- Job: seals a cast box over the electrical opening at the rear of a painting robot's base.
- Datum: centre of the box's rim; x along its long side.
- Box: outside 190 x 132 mm with 16 mm corners. Its rim is 3.5 mm wide, with an 11 mm boss at each screw.
- Screws: six M4, at x = −84, −17 and 84, y = ±58.
- Base: a flat milled face, open from x = −84 to 14 and y = −52 to 52.
- The closed box stands 0.8 mm off that face.
- Pressure inside: 20 mbar above the booth.
- Environment: paint mist and vapour of xylene, ketones and esters; IP54.
- Needed: 300 a year.

Ketones rule out the common fluororubber grades, so this is FKM of the ETP type. It is flat, so it is cut from sheet in one piece, with no joint to leak.

The sheet is 1 mm thick. In the 0.8 mm gap it is squeezed by a fifth, which 20 mbar cannot lift.

The band is 4.7 mm wide. Its outer edge lies 0.3 mm inside the box's outline, so it does not stick out and catch paint. Its inner edge passes the 3.5 mm rim by 1.5 mm, which allows for a box set slightly off centre.

Each screw passes a 4.5 mm hole in a 14 mm eye. The eye covers the 11 mm boss with 1.5 mm to spare, and runs into the band. At the corners it is trimmed to the same outer edge.

CAD program (FreeCAD, mm):

```python
"""Box gasket."""

import FreeCAD as App
import Part
from FreeCAD import Vector


def grid(xs, ys):
    return [(x, y) for x in xs for y in ys]


def pm(size):
    return (-size, size)


GASKET = 1
CLEAR = {3: 3.4, 4: 4.5, 5: 5.5, 6: 6.6, 8: 9, 10: 11}
BOX_SIZE = (190, 132)
BOX_R = 16
BOX_SCREWS = grid((-84, -17, 84), pm(58))


def outline(inset, thick):
    """A plate with the box's rounded outline, drawn in by inset."""
    length, width = (size - 2 * inset for size in BOX_SIZE)
    plate = Part.makeBox(length, width, thick, Vector(-length / 2, -width / 2, 0))
    upright = [e for e in plate.Edges if e.BoundBox.ZLength > thick / 2]
    return plate.makeFillet(BOX_R - inset, upright)


screws = BOX_SCREWS
m = 4
inset = 0
wide = 5
eye = 14
hole = 0
thick = GASKET

eyes = []
holes = []
for x, y in screws:
    centre = Vector(x, y, 0)
    # the seam of each eye faces the rim, clear of the opening
    turn = 90 if y > 0 else -90
    eyes.append(Part.makeCylinder(eye / 2, thick, centre).rotated(centre, Vector(0, 0, 1), turn))
    holes.append(Part.makeCylinder((hole or CLEAR[m]) / 2, thick, centre))

# the opening leaves the eyes standing
opening = outline(inset + wide, thick).cut(eyes)
sheet = outline(inset + 0.3, thick).cut(opening).cut(holes)

result = sheet
Part.show(result)
```
